A lift-off canopy is latched at its rear only. At the front, a small hook on the canopy must keep its nose down, yet let go when the latch is open.

Take the outer face of the canopy's front plate as zero.

- The front plate is 2 mm thick with a slot 8.2 × 2.2 mm; behind it is open space.
- The fuselage's catch lies against that face: 2 mm thick, slot 8.6 × 2.6 mm, with at least 8 mm of room beyond the face.
- With the latch open, the canopy slides off along a line 32° from square to the face, towards the slot's upper end.
- With it shut, the nose can only swing about the latch, up and slightly forward.
- Load: 7 N along the face, towards the upper end.
- One per canopy, 4,000 a year.

The way off and the way to be blocked differ by only a slant, so the hook's upper edge has to follow that slant. Over its 7 mm of reach it leans 4.4 mm, which is 7 × tan 32°. The tongue then slides out along the canopy's path, but a nose that swings up and forward drives the edge against the end of the catch's slot.

It is laser-cut from 2 mm plywood, which fits the 2.2 mm slot. At the face it is 8 mm long, so 7 N shears it with 7 / 16 = 0.4 MPa.

Inside the canopy a head 12 mm long and 3 mm high overlaps the slot by 1.9 mm at each end. The tongue is dropped in from behind and glued, and a pull cannot draw it through. The catch, though, does not pull: on the slanted edge its 7 N along the face also push the tongue back into the canopy, with up to 7 × tan 32° = 4.4 N. The head does nothing against that; the glue alone holds it. On the tongue's four sides in the front plate, 2 × (8 + 2) × 2 = 40 mm², it bears 4.4 / 40 = 0.1 MPa, which is little for wood glue, but all four sides must be wetted.

The part in FreeCAD (millimetres):

```python
"""Canopy tongue. Its front edge leans like the rear seam: the canopy slides off along both, and its nose can't lift while the latch is shut"""

import math
import FreeCAD as App
import Part
from FreeCAD import Vector

PLY = 2
CANOPY_TIP = (51, 102)  # x, z of its front seam on the crown
SILL_Z, SILL_X = 71, (80, 176)
END_LEAN = 15  # lean of the rear seam
TONGUE_L = 8
TONGUE_OUT = 7

# Slopes of the seams on the centre plane, in degrees
FRONT_SEAM = math.degrees(math.atan((SILL_Z - CANOPY_TIP[1]) / (SILL_X[0] - CANOPY_TIP[0])))
REAR_SEAM = 90 - END_LEAN


def plate(corners, thick=PLY):
    """A laser-cut plate: its corners."""
    points = [Vector(x, y, 0) for x, y in corners]
    blank = Part.Face(Part.makePolygon(points + points[:1]))
    return blank.extrude(Vector(0, 0, thick))


lean = TONGUE_OUT * math.tan(math.radians(REAR_SEAM - (FRONT_SEAM + 90)))
head = [(TONGUE_L, PLY), (TONGUE_L + 2, PLY), (TONGUE_L + 2, PLY + 3), (-2, PLY + 3), (-2, PLY), (0, PLY)]

result = plate([(0, 0), (lean, -TONGUE_OUT), (TONGUE_L, -TONGUE_OUT), *head])
Part.show(result)
```
